In a walking robot's leg, this link takes the motion of a crank pin and passes it to two other links. It turns endlessly on the pin.

Coordinates are in the link's plane, in mm, from the crank pin:
- Crank pin at (0, 0): carries a bought flanged bush, 8 × 10 × 9.5, flange 15 mm across.
- Knee at (85, 0) and tie at (12.4, −28.4): at each, an 8 mm journal sleeve stands fixed on the link's outer face, held by an M4 screw that comes through the sleeve and reaches 4 mm past that face.
- Measured along the pin's axis, there is 5.3 mm between the crank pin's collar and the bush flanges of the next links, at knee and tie. It must hold the link, its own bush's 1 mm flange and 0.15 mm of play at each end.
- Load at the crank pin: 160 N across the crank at peak torque, reversing.
- Dry, indoor use.
- 32 a year.

The three pins lie in one plane and both faces are flat, so the link is a single 4 mm sheet of 6061-T6. It is laser-cut, then reamed and tapped in a jig that sets the pin distances. The laser alone would not give a bush seat.

Each pin gets a round eye, and hollow flanks join the eyes. They trim only the edges: the triangle between the pins stays solid. The crank eye has an 8 mm radius, which leaves 3 mm around the 10 mm bush seat. 160 N over its two 3 × 4 mm walls is under 7 MPa. The seat is chamfered 0.3 mm on both sides to start the bush.

The knee and tie eyes, 7.5 and 7 mm in radius, are tapped M4 through the full 4 mm. The sleeve screws then need no nuts, which would stand out on the inner side. Both eyes are wider than the 8 mm sleeves, so each sleeve clamps on a full ring of metal.

The part in FreeCAD (millimetres):

```python
"""Coupler."""

import math
import FreeCAD as App
import Part
from FreeCAD import Vector

BA, BC, AC = 85, 78, 31
LINK_T = 4
PIVOT_SEAT = 10
PIVOT_THREAD = 4


def polar(r, angle, about=(0, 0)):
    return (about[0] + r * math.cos(math.radians(angle)), about[1] + r * math.sin(math.radians(angle)))


def heading(p, q):
    return math.degrees(math.atan2(q[1] - p[1], q[0] - p[0]))


def meet(p, a, q, b):
    """The point a from p and b from q, to the right of the line from p to q."""
    d = math.dist(p, q)
    return polar(a, heading(p, q) - math.degrees(math.acos((a * a + d * d - b * b) / (2 * a * d))), p)


# pin: (place, eye radius, radius of the hollow flank to the next eye)
COUPLER = {"A": ((0, 0), 8, 60), "C": (meet((0, 0), AC, (BA, 0), BC), 7, 300), "B": ((BA, 0), 7.5, 250)}
BUSHED = "A"  # the other pins are tapped


def arc(centre, r, start, end):
    """Counter-clockwise arc between two angles."""
    middle = start + (end - start) % 360 / 2
    return Part.Arc(*[Vector(*polar(r, a, centre), 0) for a in (start, middle, end)]).toShape()


def link_outline():
    """Round eyes joined by hollow flanks."""
    eyes = list(COUPLER.values())
    flanks = [meet(p, r + hollow, q, s + hollow) for (p, r, hollow), (q, s, _) in zip(eyes, eyes[1:] + eyes[:1])]
    edges = []
    for k, (p, r, hollow) in enumerate(eyes):
        q = eyes[(k + 1) % len(eyes)][0]
        edges.append(arc(p, r, heading(p, flanks[k - 1]), heading(p, flanks[k])))
        edges.append(arc(flanks[k], hollow, heading(flanks[k], q), heading(flanks[k], p)))
    return Part.Face(Part.Wire(edges))


def round_edges(part, d):
    """The circular edges of one diameter."""
    return [e for e in part.Edges if isinstance(e.Curve, Part.Circle) and abs(2 * e.Curve.Radius - d) < 1e-3]


link = link_outline().extrude(Vector(0, 0, LINK_T))
for pin, (at, _, _) in COUPLER.items():
    bushed = pin in BUSHED
    d = PIVOT_SEAT if bushed else PIVOT_THREAD
    link = link.cut(Part.makeCylinder(d / 2, LINK_T + 2, Vector(*at, -1)))
    if bushed:
        link = link.makeChamfer(0.3, round_edges(link, d))

result = link
Part.show(result)
```
